- Wheel-side half of a small gearmotor's housing; it carries most of the wheel's load.
- Datum: output axis at the outer face. z runs inward; the motor lies toward -x.
- Output shaft: 5.44 mm at z = 0, swelling to 5.63 at z = 8.9. An idling gear, 18.7 mm across, starts at z = 9.
- Steel pin, 2 x 18 mm, at x = -11.25, from z = 1.3; its first gear, 14.2 mm across, starts at z = 6.
- Motor: 20.1 mm round, 15.1 across flats, axis at z = 10.2, front at x = -26.3, with a 6.1 mm boss. A stretched strap with a 3.4 x 3.2 mm window pulls it in from x = -30.
- Cover: meets at z = 10.2; 2 mm screws at (-23.2, ±5.6).
- Fixings: M3 at (-20.5, ±8.75), a 2.8 mm hole at x = 14.2. A plate bears at y = 11.5 or -11.5.
- Wheel: 6.5 N radial, 4.4 N sideways at 34 mm radius, 20.5 mm outside.
- 4,000 a year.

At 4,000 a year a mould pays, and ABS is tough and holds its size. I part the housing at z = 10.2, on the motor's axis. The motor's cradle then opens toward the parting, and a plain two-plate mould needs no slides. The M3 bosses widen toward the outer face, so I make them 4.8 mm across at the parting, which keeps them 0.03 mm inside the tapered sides at their widest. At 5.1 mm they would stand up to 0.12 mm out of the sides below z = 4.5, an undercut of 0.06 mm that catches in the mould. The smaller bosses leave 0.74 mm of wall round the holes at the parting.

The wheel overhangs, so the output shaft gets a sleeve 8.9 mm long instead of a hole in the 1.3 mm wall. Its bore follows the shaft's taper with 0.15 mm of play. Its length resists the wheel's tilting as well as its weight.

The pin stands in a deep boss, 0.03 mm tight, so it stays upright while gears are dropped on.

A flat-sided neck 11 mm long stops the motor turning, and a seat centres its boss. A ramped hook on the neck catches the strap. Four pegs locate the cover, and 1.45 mm pilots take its screws. Bosses round the M3 holes carry the clamping, and a lug at the end holds the third hole.

CAD program (CadQuery, mm):

```python
"""Gearbox case. The half on the wheel's side, with the long sleeve that carries the wheel's load."""

import math
import cadquery as cq

BOX_R = 5
BOX_EDGE = 0.5
BOX_W, BOX_WALL = 23, 1.3  # at the parting, where it bears on the plate
BOX_END_X, BOX_NECK_X = 11.3, -26.3
PARTING_Z = 10.2  # also the motor's axis
DRAFT, BORE_DRAFT, SHUT_OFF = 1, 0.6, 3  # degrees of taper in the moulds
MOUNT_X, MOUNT_PITCH, MOUNT_HOLE, MOUNT_BOSS = -20.5, 17.5, 3.1, 4.8  # the bosses widen with depth, yet stay inside the tapered sides
LUG_X, LUG_END_X, LUG_W, LUG_T, LUG_HOLE = 14.2, 16.8, 5.2, 2.7, 2.8
NECK_L, NECK_D, NECK_T = 11, 22.4, 17.2
HOOK_X, HOOK_L, HOOK_W, HOOK_H = -30, 3, 3, 1.6
PEGS = ((8.4, 8.5), (-24.3, 9.3))
PEG_D = 1.6
PEG_H = 2
PEG_BOSS = 3.4
CASE_SCREW_AT = (-23.2, 5.6)
CASE_PILOT = 1.45
CASE_BOSS = 4.6
SLEEVE_D, PIN_BOSS_D = 7.5, 4.2
PIN_D = 2
PIN_GRIP = 0.03
RUN_PLAY = 0.15
END_PLAY = 0.1
LEAD_IN = 0.3
SHAFT_D = 5.4
SHAFT_OUT = 9
SEAT_L = 7
MODULE = 0.5
CROWN_PINION = (9, 0.35, 0.9)
SECOND_WHEEL = (36, -0.35, 1.05)
PIN_X = -MODULE * (CROWN_PINION[0] + SECOND_WHEEL[0]) / 2
CROWN_Z = 6
SECOND_Z = 9
MOTOR_D = 20.1
MOTOR_FLATS = 15.1
MOTOR_PLAY = 0.1
MOTOR_BOSS_D = 6.1
MOTOR_BOSS_H = 1.6
NECK_END_X = BOX_NECK_X - NECK_L
LEAN, BORE_LEAN = math.tan(math.radians(DRAFT)), math.tan(math.radians(BORE_DRAFT))


def both_sides(*spots):
    """Each spot of the gearbox and its twin across the middle line."""
    return [(x, side * y) for x, y in spots for side in (1, -1)]


def facing_down(z):
    return cq.Workplane(cq.Plane(origin=(0, 0, z), xDir=(1, 0, 0), normal=(0, 0, -1)))


def at_height(z, spots, shape):
    """Copies of the shape at the spots, with its origin at z."""
    return cq.Workplane("XY", origin=(0, 0, z)).pushPoints(spots).eachpoint(shape)


def boss(diameter, length):
    """A boss that goes down from the origin and widens by the mould's draft."""
    return cq.Solid.makeCone(diameter / 2 + LEAN * length, diameter / 2, length, cq.Vector(0, 0, -length))


def cored_hole(diameter, depth):
    """A core pin's hole that goes down from the origin and narrows to diameter at its end."""
    return cq.Solid.makeCone(diameter / 2, diameter / 2 + BORE_LEAN * depth, depth, cq.Vector(0, 0, -depth))


def journal_d(z):
    """The output shaft swells from the wheel's seat to its gear by the mould's draft; its bearings follow it."""
    return SHAFT_D + 2 * BORE_LEAN * (z + SHAFT_OUT - SEAT_L)


def rounded_plan(from_x, to_x, width, radius):
    """A rectangle about the middle line, with round corners at to_x."""
    return (
        cq.Sketch()
        .push([((from_x + to_x) / 2, 0)])
        .rect(to_x - from_x, width)
        .reset()
        .vertices(">X")
        .fillet(radius)
        .reset()
    )


def neck_section(diameter, thickness, depth, from_x, to_x, draft):
    """Half of a flat-sided barrel under the parting plane; its end at to_x leans in by draft."""
    way = math.copysign(1, to_x - from_x)
    flat_z = depth - thickness / 2
    low_x = to_x - way * math.tan(math.radians(draft)) * thickness / 2
    barrel = (
        cq.Workplane("YZ", origin=(from_x - way, 0, depth))
        .circle(diameter / 2)
        .extrude(to_x - from_x + 2 * way)
    )
    return (
        cq.Workplane("XZ")
        .polyline([(from_x, depth), (to_x, depth), (low_x, flat_z), (from_x, flat_z)])
        .close()
        .extrude(diameter, both=True)
        .intersect(barrel)
    )


def gearbox_outside(depth):
    """The filled outside of a gearbox half: its broad face on z = 0, the parting at depth."""
    return (
        facing_down(depth)
        .placeSketch(rounded_plan(BOX_NECK_X, BOX_END_X, BOX_W, BOX_R))
        .extrude(depth, taper=DRAFT)
        .faces("<Z")
        .edges("not <X")
        .fillet(BOX_EDGE)
        .union(neck_section(NECK_D, NECK_T, depth, BOX_NECK_X + 1, NECK_END_X, SHUT_OFF))
    )


def gearbox_half(depth):
    """What case and cover share: gear room, bosses, motor cradle, strap hook and mounting holes."""
    screw_x, screw_y = CASE_SCREW_AT
    flat_z = depth - NECK_T / 2
    web_x, web_y = BOX_NECK_X + BOX_WALL / 2, (BOX_W - BOX_WALL) / 2
    room = (
        facing_down(depth)
        .placeSketch(rounded_plan(BOX_NECK_X + BOX_WALL, BOX_END_X - BOX_WALL, BOX_W - 2 * BOX_WALL, BOX_R - BOX_WALL))
        .extrude(depth - BOX_WALL, taper=DRAFT)
        .faces("<Z")
        .edges()
        .fillet(BOX_EDGE)
    )
    half = gearbox_outside(depth).cut(room)

    # Bosses for the mounting holes, the case screws and the corner pegs
    for spot, diameter in (((MOUNT_X, MOUNT_PITCH / 2), MOUNT_BOSS), (CASE_SCREW_AT, CASE_BOSS), (PEGS[0], PEG_BOSS)):
        half = half.union(at_height(depth, both_sides(spot), boss(diameter, depth - 1)))
    for side in (1, -1):
        web = (
            facing_down(depth)
            .polyline([(screw_x, side * screw_y), (MOUNT_X, side * MOUNT_PITCH / 2), (MOUNT_X, side * web_y),
                       (web_x, side * web_y), (web_x, side * screw_y)])
            .close()
            .extrude(depth - 1)
        )
        half = half.union(web)

    # Cradle for the motor, and the seat that centres its boss
    seat_x = BOX_NECK_X + LEAN * MOTOR_FLATS / 2
    half = half.cut(neck_section(MOTOR_D + MOTOR_PLAY, MOTOR_FLATS + MOTOR_PLAY, depth, NECK_END_X - 1, seat_x, DRAFT))
    half = half.cut(
        cq.Workplane("YZ", origin=(BOX_NECK_X, 0, depth))
        .circle((MOTOR_BOSS_D + MOTOR_PLAY) / 2)
        .extrude(MOTOR_BOSS_H + 0.5, both=True)
    )

    # Hook for the strap, with a ramp toward the motor
    hook = (
        cq.Workplane("XZ")
        .polyline([(HOOK_X - HOOK_L, flat_z), (HOOK_X - HOOK_L / 3, flat_z - HOOK_H), (HOOK_X, flat_z - HOOK_H), (HOOK_X, flat_z)])
        .close()
        .extrude(HOOK_W / 2, both=True)
    )
    half = half.union(hook)

    return half.cut(at_height(depth, both_sides((MOUNT_X, MOUNT_PITCH / 2)), cored_hole(MOUNT_HOLE, depth)))


sleeve_z, boss_z = SECOND_Z - END_PLAY, CROWN_Z - END_PLAY / 2
lug = (
    facing_down(PARTING_Z)
    .placeSketch(
        rounded_plan(BOX_END_X - 1, LUG_END_X, LUG_W, BOX_EDGE)
        .push([(LUG_X, 0)])
        .circle(LUG_HOLE / 2, mode="s")
        .reset()
    )
    .extrude(LUG_T)
)
case = gearbox_half(PARTING_Z).union(lug)

# Sleeve bearing and pin socket
case = (
    case.union(at_height(sleeve_z, [(0, 0)], boss(SLEEVE_D, sleeve_z)))
    .cut(at_height(sleeve_z, [(0, 0)], cored_hole(journal_d(0) + RUN_PLAY, sleeve_z)))
    .faces(cq.selectors.NearestToPointSelector((0, 0, sleeve_z)))
    .edges(cq.selectors.RadiusNthSelector(0))
    .chamfer(LEAD_IN)
)
case = (
    case.union(at_height(boss_z, [(PIN_X, 0)], boss(PIN_BOSS_D, boss_z)))
    .copyWorkplane(cq.Workplane("XY", origin=(0, 0, boss_z)))
    .pushPoints([(PIN_X, 0)])
    .cskHole(PIN_D - PIN_GRIP, PIN_D + 2 * LEAD_IN, 60, boss_z - BOX_WALL)
)

# Pegs that locate the cover, and pilots for its screws
pegs = (
    cq.Workplane("XY", origin=(0, 0, PARTING_Z))
    .pushPoints(both_sides(*PEGS))
    .circle(PEG_D / 2)
    .extrude(PEG_H)
)
case = case.union(pegs).faces(">Z").edges().chamfer(LEAD_IN)
case = case.cut(at_height(PARTING_Z, both_sides(CASE_SCREW_AT), cored_hole(CASE_PILOT, PARTING_Z)))

result = case
```
